Two removable covers, each 1 mm thick, meet at a cross seam on top of a drone's body, and the rear cover's front edge must not lift in flight. The nearest studs of that cover are 189 mm behind the seam. Design a piece that keeps it down without another fastener; the front cover is always fitted last. The top is gently crowned and 228 mm wide between its rounded shoulders. There the front cover's edge lies 1 to 1.5 mm ahead of the seam, and the rear cover's 0.5 mm behind it.

Under the covers' inner faces there is 2 mm of room above the frames. Two fastener bosses, 15 mm across, stand 10 mm ahead of the seam and 79 mm either side of the middle. Suction on the loose edge is about 15 N. The rear cover must also bow free when a parachute pushes it off. The yearly need is 40.

I make a curved strip that is bonded under the rear cover for 13.5 mm and reaches 7 mm forward of the seam, with at least 5.5 mm of it under the front cover. The front cover then holds the edge down with no extra fastener. The short reach lets a bowing cover pull free.

The strip is 1.5 mm thick. It lies 0.1 mm under the covers and so keeps 0.4 mm clear of the frames. It is about 205 mm wide, which covers the crowned part and stops before the shoulders. Round cuts of 17 mm clear the two bosses by 1 mm.

With those cuts taken off, about 171 mm of width resists bending. 15 N at the tip, 7.5 mm from the rear cover's edge, gives 113 N mm on 64 mm³, or 1.8 MPa.

The strip must follow the body's crown to match the cover. Printed PA12 does that without a tool and bends without cracking.

The part in CadQuery (millimetres):

```python
"""Front tongue, in the drone's axes: the nose points to -y, z is up, and the seam lies at y = -198."""

import math
import cadquery as cq

SEAM = 0.3  # gap at the edge of a cover
TAPE_GAP = 2
TONGUE = (14, 7)
POD_ROWS = [
    (-768, 4, 143, 151, 3, 3, 0, 0, 0),
    (-764, 12, 135, 158, 9, 9, 1, 1, 1),
    (-755, 21, 127, 165, 14, 14, 3, 3, 2),
    (-730, 38, 106, 181, 19, 21, 6, 5, 2),
    (-685, 67, 74, 207, 23, 28, 12, 10, 2),
    (-612, 99, 46, 240, 24, 36, 17, 16, 2),
    (-515, 120, 26, 269, 22, 45, 14, 17, 2),
    (-400, 128, 14, 287, 19, 49, 11, 19, 1),
    (-260, 130, 10, 298, 16, 50, 5, 20, 0),
    (-60, 130, 10, 302, 16, 50, 4, 20, 0),
    (90, 130, 10, 302, 16, 50, 4, 20, 0),
    (200, 130, 36, 298, 16, 50, 4, 18, 0),
    (300, 118, 78, 293, 18, 46, 5, 14, 0),
    (402, 93, 134, 287, 22, 38, 6, 9, 1),
    (460, 73, 174, 282, 25, 30, 6, 6, 2),
    (492, 54, 198, 278, 25, 26, 3, 3, 1),
    (508, 36, 212, 274, 24, 24, 1, 1, 0),
]
POD_WALL = 1
COVER_Y = -198
KEEL_SLOPE = 0.03  # each half of the belly rises from the keel, for draft
COVER_STUD_X, FRONT_STUDS = 79, (-504, -208)
CUP_D = 16


def steps(a, b, n):
    return [a + (b - a) * k / n for k in range(n + 1)]


def faired(rows, at):
    """A row of a table, on curves that pass through the given ones and never overshoot them."""
    k = max(i for i in range(len(rows) - 1) if i == 0 or rows[i][0] <= at)
    h, out = rows[k + 1][0] - rows[k][0], []
    t = (at - rows[k][0]) / h
    for c in range(1, len(rows[0])):
        before, here, after = [(rows[i + 1][c] - rows[i][c]) / (rows[i + 1][0] - rows[i][0]) for i in (max(k - 1, 0), k, min(k + 1, len(rows) - 2))]
        p, q = [2 * here * r / (here + r) if here * r > 0 else 0 for r in (before, after)]
        out.append((1 + 2 * t) * (1 - t) ** 2 * rows[k][c] + t * (1 - t) ** 2 * h * p + t * t * (3 - 2 * t) * rows[k + 1][c] + t * t * (t - 1) * h * q)
    return out


def pod_outside(y, t):
    """t runs round the section: 0 keel, 1 to 2 bilge, 2 to 3 side, 3 to 4 shoulder, 5 the top's middle, 10 keel again."""
    half, low, high, shoulder, bilge, crown, belly, bulge = faired(POD_ROWS, y)
    t %= 10
    side, t = (1, t) if t <= 5 else (-1, 10 - t)
    part = min(int(t), 4)
    f = t - part
    sin, cos = math.sin(f * math.pi / 2), math.cos(f * math.pi / 2)
    x, z = [(f * (half - bilge), low), (half - bilge + bilge * sin, low + bilge - bilge * cos), (half, low + bilge + f * (high - shoulder - low - bilge)),
            (half - shoulder + shoulder * cos, high - shoulder + shoulder * sin), ((1 - f) * (half - shoulder), high)][part]
    up, out = (z - low) / (high - low), x / half
    return cq.Vector(side * (x - bulge * out * (2 * up - 1) ** 2), y, z + (belly * out * out + KEEL_SLOPE * x) * (1 - up) - crown * out * out * up)


def pod_normal(y, t):
    return (pod_outside(y + 0.05, t) - pod_outside(y - 0.05, t)).cross(pod_outside(y, t + 1e-4) - pod_outside(y, t - 1e-4)).normalized()


def pod_point(y, t, inset):
    """The point of the section at y that lies this far under the outside."""
    n = pod_normal(y, t)
    flat = cq.Vector(n.x, 0, n.z)
    return pod_outside(y, t) - flat * (inset / flat.Length ** 2)


def pod_curve(y, t0, t1, inset):
    points = [pod_point(y, t, inset) for t in steps(t0, t1, 8)]
    return cq.Edge.makeSpline(points, parameters=list(range(len(points))))


def pod_where(y, x, t0, t1):
    """The t between t0 and t1 at which the section reaches that x."""
    level = lambda t: pod_outside(y, t).x - x
    for _ in range(24):
        t = (t0 + t1) / 2
        t0, t1 = (t, t1) if level(t) * level(t0) > 0 else (t0, t)
    return t


def section(y, t):
    """The tongue's outline at y, from t across the top to the other side."""
    outer = pod_curve(y, t, 10 - t, POD_WALL + 0.1)
    inner = pod_curve(y, 10 - t, t, POD_WALL + TAPE_GAP - 0.4)
    return cq.Wire.assembleEdges([
        outer,
        cq.Edge.makeLine(outer.endPoint(), inner.startPoint()),
        inner,
        cq.Edge.makeLine(inner.endPoint(), outer.startPoint()),
    ])


rows = [COVER_Y + y for y in (-TONGUE[1], SEAM, 2.5, TONGUE[0])]
tongue = cq.Workplane(obj=cq.Solid.makeLoft([section(y, 4.1) for y in rows], True))

# room for the cups of the two studs next to the seam
stud_y = FRONT_STUDS[1]
stud_t = pod_where(stud_y, COVER_STUD_X, 3.5, 4.999)
stud = cq.Plane(origin=pod_outside(stud_y, stud_t), normal=pod_normal(stud_y, stud_t))
cup = cq.Workplane(stud).workplane(offset=2).circle((CUP_D + 1) / 2).extrude(-8)

result = tongue.cut(cup).cut(cup.mirror("YZ"))
```
